This part holds the flap that carries one side of a drone's parcel, and the servo that lets it go. Origin: x outward from the cradle's side plate, y from mid-length, z from the flap's hinge.

- The hinge axis runs along y at x = 26.5. The flap is 241.2 long and turns on a 4 mm pin in a 5.5 mm bush at each end.
- The servo's shaft points to +y at x = 11, z = 40, with its ears seated at y = -21. The body is 40.4 x 20 and lies upright.
- A link hangs from its 10 mm crank to the flap, just ahead of the servo.
- A return spring hooks on at x = 11, y = -75, z = 54.
- A battery holder's wall stands at x = 35.5.

At 2 g the link pulls down on the crank with 148 N, and the flap pushes up on its hinge with 99 N. The servo must be replaceable. 100 a year.

The crank is pulled down while the hinge is pushed up, so the housing must not bend or twist between them. I make it one hollow beam, 260 mm long with 1.6 mm walls, screwed to the side plate, which closes its inner side but for a 68 x 34 window beside the spring. It ends at x = 32, clear of the battery holder.

Lugs 8 mm thick carry the hinge at both ends, and their bores are reamed in one jig so that the flap turns freely. The servo's ears sit on an 8 mm bulkhead. Two legs screw this straight to the side plate, so the link's 148 N doesn't have to travel along thin walls. From y = 12 on, past the link, an inner wall and a floor make the section a closed box against twist.

Openings in the ends let a driver reach the servo and the link, and a hole in the top passes the servo's plug. Sintered PA12 gives the closed box, the bulkhead and the spring's eye in one piece.

CAD program (CadQuery, mm):

```python
"""Release housing. The brief's origin lies at x = 169.5, y = 0, z = 118 here."""

import math

import cadquery as cq

SHEET = 1.5
PILOT = 2.3
PILOT_DEPTH = 10
PARCEL = (320, 260, 200)
PARCEL_PLAY = 3
GUIDE_SIDE = 5
GUIDE_X = PARCEL[0] / 2 + PARCEL_PLAY
SIDE_X = GUIDE_X + GUIDE_SIDE
SIDE_OUT = SIDE_X + SHEET
SERVO_L = 40.4
SERVO_W = 20
SERVO_HOLES = (49.5, 10)
SERVO_DOWN = 26.7
SERVO_AXIS = 10.1
SERVO_MID = SERVO_AXIS - SERVO_L / 2
SERVO_SCREWS = [(SERVO_MID + u * SERVO_HOLES[0] / 2, v * SERVO_HOLES[1] / 2) for u in (-1, 1) for v in (-1, 1)]
SMALL_BUSH_D = 5.5
FLAP_HINGE = (196, 118)
FLAP_OPEN = 40
FLAP_KNUCKLE = 4.5
FLAP_HORN = (-17, 4)
SPRING_Y = -75
SPRING_EYE_Z = 172
RELEASE_SERVO = (180.5, 158)
RELEASE_SERVO_Y = -21
RELEASE_HALF, RELEASE_END_T, RELEASE_WALL, RELEASE_TOP, RELEASE_SCREWS_Z = 130, 8, 1.6, 186, (132, 181.5)
RELEASE_BOX, BULKHEAD_FOOT = (12, 129.1), 119  # y and z where the housing's closed section begins
BULKHEAD_SCREWS = [(RELEASE_SERVO_Y - 13.5, z) for z in (123, 178)]
SPRING_HOOK = 4.5
SIDES = (-1, 1)


def turned(point, degrees):
    x, y = point
    angle = math.radians(degrees)
    return x * math.cos(angle) - y * math.sin(angle), x * math.sin(angle) + y * math.cos(angle)


SPRING_TOP = (FLAP_HINGE[0] + turned(FLAP_HORN, FLAP_OPEN)[0], SPRING_EYE_Z)
RELEASE_HOLES = [(end * (RELEASE_HALF - RELEASE_END_T / 2), z) for end in SIDES for z in RELEASE_SCREWS_Z] + BULKHEAD_SCREWS


def section(y=0):
    """Workplane across the housing at y; it extrudes toward -y."""
    return cq.Workplane("XZ", origin=(0, y, 0))


def release_outline(wall=0, y=0):
    """Section of the release housing, wall inside its top and its outer face."""
    x, z = FLAP_HINGE
    bottom = z + FLAP_KNUCKLE + 2 - wall
    return section(y).polyline([
        (SIDE_OUT - wall, bottom),
        (x + 5.5 - wall, bottom),
        (x + 2.5 - wall, RELEASE_TOP - 14),
        (x - 6 - wall / 2, RELEASE_TOP - wall),
        (SIDE_OUT - wall, RELEASE_TOP - wall),
    ]).close()


def eye(y, spot, radius, height, hole):
    """Outline of a round eye that hangs from a straight neck of the given height."""
    return (
        section(y)
        .center(*spot)
        .moveTo(-radius, 0)
        .threePointArc((0, -radius), (radius, 0))
        .lineTo(radius, height)
        .lineTo(-radius, height)
        .close()
        .moveTo(0, 0)
        .circle(hole)
    )


inner = RELEASE_HALF - RELEASE_END_T
housing = release_outline().extrude(RELEASE_HALF, both=True)
housing = housing.cut(release_outline(RELEASE_WALL).extrude(inner, both=True))

# beyond the linkage an inner wall and a floor close the section against twist
box_length = inner - RELEASE_BOX[0]
floor = RELEASE_BOX[1] - RELEASE_WALL
closing = (
    section(inner)
    .polyline([
        (SIDE_OUT, floor),
        (SIDE_OUT + RELEASE_TOP, floor),
        (SIDE_OUT + RELEASE_TOP, RELEASE_BOX[1]),
        (SIDE_OUT + RELEASE_WALL, RELEASE_BOX[1]),
        (SIDE_OUT + RELEASE_WALL, floor + RELEASE_TOP),
        (SIDE_OUT, floor + RELEASE_TOP),
    ])
    .close()
    .extrude(box_length)
    .intersect(release_outline(y=inner).extrude(box_length))
)
housing = housing.union(closing)

# hinge lugs
for y in (-inner, RELEASE_HALF):
    housing = housing.union(eye(y, FLAP_HINGE, 5.5, 9, SMALL_BUSH_D / 2).extrude(RELEASE_END_T))  # H7

# the driver reaches the servo and the link through the ends
for y in (-inner, RELEASE_HALF):
    servo_window = (
        section(y)
        .center(RELEASE_SERVO[0] + 2.5, RELEASE_SERVO[1] - 1)
        .rect(22, 40)
        .extrude(RELEASE_END_T)
        .edges("|Y")
        .fillet(3)
    )
    link_window = (
        section(y)
        .moveTo(SIDE_OUT, RELEASE_SCREWS_Z[0] - 4.5 - 10)
        .rect(20, 10, centered=False)
        .extrude(RELEASE_END_T)
    )
    housing = housing.cut(servo_window).cut(link_window)

# servo bulkhead
bulkhead = (
    release_outline(RELEASE_WALL / 2, RELEASE_SERVO_Y)
    .extrude(RELEASE_END_T)
    .union(
        section(RELEASE_SERVO_Y)
        .moveTo(SIDE_OUT, BULKHEAD_FOOT)
        .rect(SERVO_W + 0.5, 8, centered=False)
        .extrude(RELEASE_END_T)
    )
    .cut(
        section(RELEASE_SERVO_Y)
        .moveTo(SIDE_OUT - 5, RELEASE_SERVO[1])
        .rect(10, 100)
        .extrude(RELEASE_END_T)
    )
    .cut(
        section(RELEASE_SERVO_Y)
        .moveTo(SIDE_OUT + (SERVO_W + 1.4) / 2, RELEASE_SERVO[1] + SERVO_MID)
        .rect(SERVO_W + 1.4, SERVO_L + 0.8)
        .extrude(RELEASE_END_T)
    )
)
housing = housing.union(bulkhead)

for (y, z), height in zip(BULKHEAD_SCREWS, (8, 13)):  # its legs are screwed to the side plate
    leg = cq.Workplane(origin=(SIDE_OUT, y - 4.5, z)).box(
        PILOT_DEPTH + 2, RELEASE_SERVO_Y - y, height, centered=(False, False, True)
    )
    housing = housing.union(leg)

# eye for the spring
housing = housing.union(
    eye(SPRING_Y, SPRING_TOP, SPRING_HOOK, RELEASE_TOP - SPRING_EYE_Z - 1, 1.5).extrude(1.5, both=True)
)

servo_pilots = (
    section(RELEASE_SERVO_Y)
    .pushPoints([(RELEASE_SERVO[0] + v, RELEASE_SERVO[1] + u) for u, v in SERVO_SCREWS])
    .circle(PILOT / 2)
    .extrude(RELEASE_END_T)
)
side_pilots = (
    cq.Workplane("YZ", origin=(SIDE_OUT, 0, 0))
    .pushPoints(RELEASE_HOLES)
    .circle(PILOT / 2)
    .extrude(PILOT_DEPTH)
)
plug_hole = (
    cq.Workplane(origin=(RELEASE_SERVO[0], RELEASE_SERVO_Y + 4 - SERVO_DOWN, RELEASE_TOP))
    .circle(5)
    .extrude(-2 * RELEASE_WALL)
)  # for the servo's plug
housing = housing.cut(servo_pilots).cut(side_pilots).cut(plug_hole)

result = housing
```
